This plate ends a stack of 230 electrolysis cells. It passes 5,150 A to a busbar, and lets lye in and gas froth out. Positions are in mm from the stack's axis, y upward.

- A rubber cell frame, Ø1,840, is pressed on it with 930 kN. The frame's ridge, 5 wide and 5 high, follows a 24-sided ring of 912 corner radius, with a branch at x 0 from y 720 up to the ring.
- A perforated electrode, within x ±815 and y −730 to 670, is welded on, 16 in front of the plate. Gas must rise behind it.
- Froth ports: Ø130 at (±170, 795).
- Lye arrives at (0, −825) and feeds two frame ducts, 80 square, at (±50, −825).
- Busbar bolts, M12: x 780 and 820, y −969 and −1,029, on the cell side.
- A tie rod, Ø48, passes at (515, −892).
- A rubber sheet covers the whole back.
- Lye: 25 % potassium hydroxide, 80 °C.
- Quantity: 20 a year.

Current, lye and sealing meet in one plate, so I mill it from S235 and plate it with nickel against the lye.

The disc is Ø1,840 and 20 thick. Its lug passes the tie rod with 31 to spare. Above the busbar it is 377 wide: 5,150 A / (377 × 20) = 0.68 A/mm². How warm the steel gets is to be tested.

The four bolt holes are tapped M12, because the rubber behind leaves no room for nuts.

Five upright ribs, 30 wide and 16 high, carry the electrode. Upright, they feed it current and leave the froth free to rise between them.

The frame's ridge enters a groove 4 deep, which squeezes its height of 5 by a fifth. The groove is 11 wide, so the ridge finds it even when the frame sits 3 off centre.

One slot, 180 × 80, spreads the lye to both ducts. The froth ports are plain holes of Ø130.

The model, in build123d:

```python
"""Cathode terminal plate."""

from build123d import *

Z = Vector(0, 0, 1)
WELD_GAP = 0.2  # a hole is so much wider than the pipe that is welded into it
STACK_PLINTH = (1310, 14020, 5230, 7970, 640)  # x0, x1, y0, y1, top
FRAME_D = 1840
PLATE_R, RIM_SIDES, PLATE_TOP, PLATE_NOTCH = 890, 24, 715, (220, 765)  # PLATE_R and PLATE_NOTCH are for the plates between the cells; RIM_SIDES and PLATE_TOP also shape this plate's groove
WINDOW_BOTTOM, WINDOW_TOP = -730, 670
WINDOW_MIDDLE = (WINDOW_BOTTOM + WINDOW_TOP) / 2
LYE_DUCT_W, LYE_DUCT_SIDE, LYE_DUCT_DROP = 80, 50, 825
GAS_PORT_SIDE = 170
PLATE_T = 3
PLATE_GRIP = 0.3  # for the plates between the cells
RIDGE_R = 912
RIDGE_W = 5
RIDGE_PLAY, RIDGE_SEAT = 3, 4  # its groove is so much wider on each side, which leads it in, and is only so deep: it is squeezed by a fifth
SPACER_H, SPACER_FOOT, SPACER_TOP, SPACER_PITCH = 16, 140, 30, 180  # upright ribs feed the electrodes
SPACER_RUNS = [*3 * [(WINDOW_MIDDLE, 1340)], (15, 1040), (0, 560)]  # y and length, from the middle rib outward; on this plate each rib is SPACER_FOOT - SPACER_TOP shorter
STRAP_W, STRAP_DROP = 40, 712  # for the plates between the cells
LEAF_Z = PLATE_T / 2 + SPACER_H
AXIS_Z = 1815
TERMINAL_T = 20
SILL_T = 40
SILL_Z = STACK_PLINTH[4]
SILL_TOP = SILL_Z + SILL_T
FROTH_PORT_D = 130
FROTH_PORT_RISE = 795
BAR_W = 120
BAR_Z = SILL_TOP + 76 + 60
BAR_START = 760
BAR_HOLES = [(along, across) for along in (20, 60) for across in (-30, 30)]
LUG_FOOT = BAR_Z - BAR_W / 2 - AXIS_Z
TERMINAL_LUG = [(540, -720), (600, LUG_FOOT), (BAR_START + 140, LUG_FOOT), (1020, -800), (1020, -400), (880, -200)]  # between two tie rods
ON_BASE = (Align.CENTER, Align.CENTER, Align.MIN)


def at(origin, z=Z, x=None):
    """The place of a piece whose own z and x axes point along z and x."""
    return Plane(origin=origin, x_dir=x, z_dir=z).location


def boss(start, way, length, d, mode=Mode.ADD):
    with Locations(at(start, way)):
        Cylinder(d / 2, length, align=ON_BASE, mode=mode)


def bore(start, way, length, d):
    boss(start, way, length, d, Mode.SUBTRACT)


def drill(holes, z, depth):
    """Upright holes (x, y, d) from z upward."""
    for x, y, d in holes:
        bore((x, y, z), Z, depth, d)


def oblong(length, width):
    return [(-length / 2, -width / 2), (length / 2, -width / 2), (length / 2, width / 2), (-length / 2, width / 2)]


def plate_outline(play=0):
    """The plate between two cells. It is not drawn here: only the plate at the stack's other end carries this outline."""
    with BuildSketch() as sketch:
        RegularPolygon(PLATE_R, RIM_SIDES)
        with Locations((0, PLATE_TOP)):
            Rectangle(FRAME_D, FRAME_D, align=(Align.CENTER, Align.MIN), mode=Mode.SUBTRACT)
        for width, drop in (PLATE_NOTCH, (STRAP_W + WELD_GAP, STRAP_DROP + LEAF_Z - WELD_GAP / 2)):
            with Locations((0, -drop)):
                Rectangle(width, FRAME_D, align=(Align.CENTER, Align.MAX), mode=Mode.SUBTRACT)
        if play:
            offset(amount=play, kind=Kind.INTERSECTION)
    return sketch.sketch


def spacers(side):
    """Middle (x, y) and listed length of every second rib place: 1 gives the five that this plate uses, -1 those between."""
    return [(k * SPACER_PITCH, *SPACER_RUNS[abs(k)]) for k in range(1 - len(SPACER_RUNS), len(SPACER_RUNS)) if (-1) ** k == side]


def spacer_crests():
    """The outlines on which an end electrode is welded."""
    return [[(x + dx, y + dy) for dx, dy in oblong(SPACER_TOP, length - SPACER_FOOT + SPACER_TOP)] for x, y, length in spacers(1)]


def ridge(play=0):
    """Round the rim, and down the web between the hydrogen and the oxygen duct."""
    foot = PLATE_TOP + RIDGE_W - play
    with BuildSketch() as sketch:
        RegularPolygon(RIDGE_R + play, RIM_SIDES)
        RegularPolygon(RIDGE_R - RIDGE_W - play, RIM_SIDES, mode=Mode.SUBTRACT)
        with Locations((0, foot)):
            Rectangle(RIDGE_W + 2 * play, RIDGE_R - RIDGE_W / 2 - foot, align=(Align.CENTER, Align.MIN))
    return sketch.sketch


def stack_ports(lye_d):
    return [(s * GAS_PORT_SIDE, FROTH_PORT_RISE, FROTH_PORT_D) for s in (-1, 1)] + [(0, -LYE_DUCT_DROP, lye_d)]


def terminal_outline(grow=0):
    """A disc with the busbar's lug, which fans the current out into it."""
    with BuildSketch() as sketch:
        Polygon(*TERMINAL_LUG, align=None)
        if grow:
            offset(amount=grow)
        Circle(FRAME_D / 2 + grow)
    return sketch.sketch


def terminal_sheet(thickness, ported):
    """If ported, it has one slot for both lye ducts, and the two froth ports."""
    outline = terminal_outline()
    with BuildPart() as part:
        with BuildSketch():
            add(outline)
            if ported:
                with Locations((0, -LYE_DUCT_DROP)):
                    SlotCenterToCenter(2 * LYE_DUCT_SIDE, LYE_DUCT_W, mode=Mode.SUBTRACT)
        extrude(amount=thickness)
        if ported:
            drill(stack_ports(LYE_DUCT_W)[:2], 0, thickness)
    return part.part


side = -1
spacer_height = SPACER_H

with BuildPart() as part:
    add(terminal_sheet(TERMINAL_T, ported=side < 0))
    if side > 0:
        extrude(Pos(0, 0, TERMINAL_T) * plate_outline(-PLATE_GRIP), PLATE_T, dir=Z)
    else:
        extrude(ridge(RIDGE_PLAY), RIDGE_SEAT, dir=Z, mode=Mode.SUBTRACT)
    with BuildSketch(Plane.XY.offset(TERMINAL_T * (side > 0))) as crests:
        for crest in spacer_crests():
            Polygon(*crest, align=None)
    extrude(crests.sketch, spacer_height, dir=Z * side)
    drill([(BAR_START + along, BAR_Z - AXIS_Z + across, 12) for along, across in BAR_HOLES], 0, TERMINAL_T)

result = part.part
```
